We need the top shelf of a welding trolley. It closes a level ring of 40 mm square steel tubes, 700 wide and 460 deep outside, and is fixed to it for good. The ring's corners are the open ends of upright tubes. Measure x from the middle and y from the front edge.

- Wire feeder, 17 kg: M6 threads in its underside at x 220 and 290, y 77 and 387, screwed from below.
- Controller, 15 kg: four M5 screws come down from inside it at x −290 and −160, y 52 and 405. Whoever drives them can't reach under the shelf to hold a nut, so the shelf has to offer the threads.
- A 40 mm square post stands on the rear tube at x = 0, between y 420 and 460, and passes the shelf.

Hands and cables touch the edges. Keep the top within 30 mm of the tubes, with 15 mm free beneath it for nuts and screw heads. We build 200 a year.

The shelf bears 32 kg, spans the ring and needs depth under its face. A 2 mm S235 sheet, laser-cut as a cross and bent down on all four sides, does this in one piece. The 24 mm rims stiffen the sheet, stand on the ends of the corner tubes for welding, and leave 22 mm beneath the face. A set M5 rivet nut reaches 11 mm down and fits.

The rims stop 5 mm short of each corner, so neighbouring bends don't collide. A notch 41 wide and 40.5 deep lets the post through with 0.5 mm of play.

The feeder gets four plain 6.6 mm holes. The controller's four holes are countersunk from 9 to 7 mm for rivet nuts, whose heads then lie flush and need no hand below. They are drilled in a jig. The outline's edges are broken by 0.25 mm, since hands and cables pass them.

The part in FreeCAD (millimetres):

```python
"""Shelf. A tray, open side up; it is welded on upside down. The origin is the middle of its face, and y runs toward the front edge, which lies at y = 230."""

import math
import FreeCAD as App
import Part
from FreeCAD import Vector

CLEAR = {2: 2.4, 2.5: 2.9, 3: 3.4, 4: 4.5, 5: 5.5, 6: 6.6, 8: 9, 10: 11}
RIVET_NUT_D, RIVET_NUT_HEAD = 7, 9  # for M5
EDGE_BREAK = 0.25  # brushed on the cut edges that hands meet
CART_W, CART_L = 700, 950
TUBE = 40
TUBE_WALL = 2
SHELF_Z = 900
MID_Y = 490  # the shelf's front edge, from the trolley's front
SHEET = 2
SHELF_H, NOTCH_PLAY = 24, 0.5
BOX_L = 455
BOX_FOOT = 8
BOX_AT = (-225, MID_Y + 2, SHELF_Z + BOX_FOOT)
BOX_FEET = [(x, y) for x in (-65, 65) for y in (50, BOX_L - 52)]  # a screw from inside passes through each into the shelf
FEEDER_AT = (255, 497, SHELF_Z)
FEEDER_FIXINGS = [(x, y) for x in (-35, 35) for y in (70, 380)]
SHELF_SCREWS = [(FEEDER_AT[0] + x, FEEDER_AT[1] + y) for x, y in FEEDER_FIXINGS]
BOX_SCREWS = [(BOX_AT[0] + x, BOX_AT[1] + y) for x, y in BOX_FEET]


def channel(width, height, t, length):
    """A U on its outer face, open toward +z: outside width and height. It runs along y, centred; the bends' inside radius is t."""
    w, r = width / 2, 2 * t
    y = -length / 2

    def line(a, b):
        return Part.LineSegment(Vector(a[0], y, a[1]), Vector(b[0], y, b[1])).toShape()

    def bend(a, b, side, radius):
        share = radius * math.sqrt(0.5)
        middle = Vector(side * (w - r + share), y, r - share)
        return Part.Arc(Vector(a[0], y, a[1]), middle, Vector(b[0], y, b[1])).toShape()

    section = Part.Wire([
        line((-w, height), (-w, r)),
        bend((-w, r), (-w + r, 0), -1, r),
        line((-w + r, 0), (w - r, 0)),
        bend((w - r, 0), (w, r), 1, r),
        line((w, r), (w, height)),
        line((w, height), (w - t, height)),
        line((w - t, height), (w - t, r)),
        bend((w - t, r), (w - r, t), 1, t),
        line((w - r, t), (-w + r, t)),
        bend((-w + r, t), (-w + t, r), -1, t),
        line((-w + t, r), (-w + t, height)),
        line((-w + t, height), (-w, height)),
    ])
    return Part.Face(section).extrude(Vector(0, length, 0))


def countersunk_for_rivet_nut(x, y):
    r, head = RIVET_NUT_D / 2, RIVET_NUT_HEAD / 2
    sink = Part.makeCone(head, r, head - r, Vector(x, y, 0))
    return sink.fuse(Part.makeCylinder(r, TUBE_WALL, Vector(x, y, 0)))


SHELF_L, SHELF_RELIEF = CART_L - MID_Y, 2 * SHEET + 1
SHELF_HOLES, SHELF_NUTS = ([(x, MID_Y + SHELF_L / 2 - y) for x, y in at] for at in (SHELF_SCREWS, BOX_SCREWS))
STAY_NOTCH, STAY_NOTCH_Y = TUBE + 2 * NOTCH_PLAY, TUBE + NOTCH_PLAY - SHELF_L / 2
END_X, END_Y = CART_W / 2 - SHELF_RELIEF, SHELF_L / 2 - SHELF_RELIEF  # where the walls end

shelf = channel(CART_W, SHELF_H, SHEET, 2 * END_Y)
front_and_back = channel(SHELF_L, SHELF_H, SHEET, 2 * END_X).rotated(Vector(0, 0, 0), Vector(0, 0, 1), 90)
shelf = shelf.fuse(front_and_back).removeSplitter()
shelf = shelf.cut(Part.makeBox(STAY_NOTCH, STAY_NOTCH_Y + SHELF_L, SHELF_H, Vector(-STAY_NOTCH / 2, -SHELF_L, 0)))
shelf = shelf.removeSplitter()


def is_cut_edge(edge):
    """Along either face of the sheet, not across its thickness."""
    c = edge.CenterOfMass
    gaps = (
        c.z - SHELF_H,
        abs(c.x) - END_X,
        abs(c.y) - END_Y,
        abs(c.x) - STAY_NOTCH / 2,
        c.y - STAY_NOTCH_Y,
    )
    return min(abs(gap) for gap in gaps) < 0.001 and abs(edge.Length - SHEET) > 0.01


shelf = shelf.makeChamfer(EDGE_BREAK, [e for e in shelf.Edges if is_cut_edge(e)])

for x, y in SHELF_HOLES:
    shelf = shelf.cut(Part.makeCylinder(CLEAR[6] / 2, SHEET, Vector(x, y, 0)))
for x, y in SHELF_NUTS:
    shelf = shelf.cut(countersunk_for_rivet_nut(x, y))

result = shelf
Part.show(result)
```
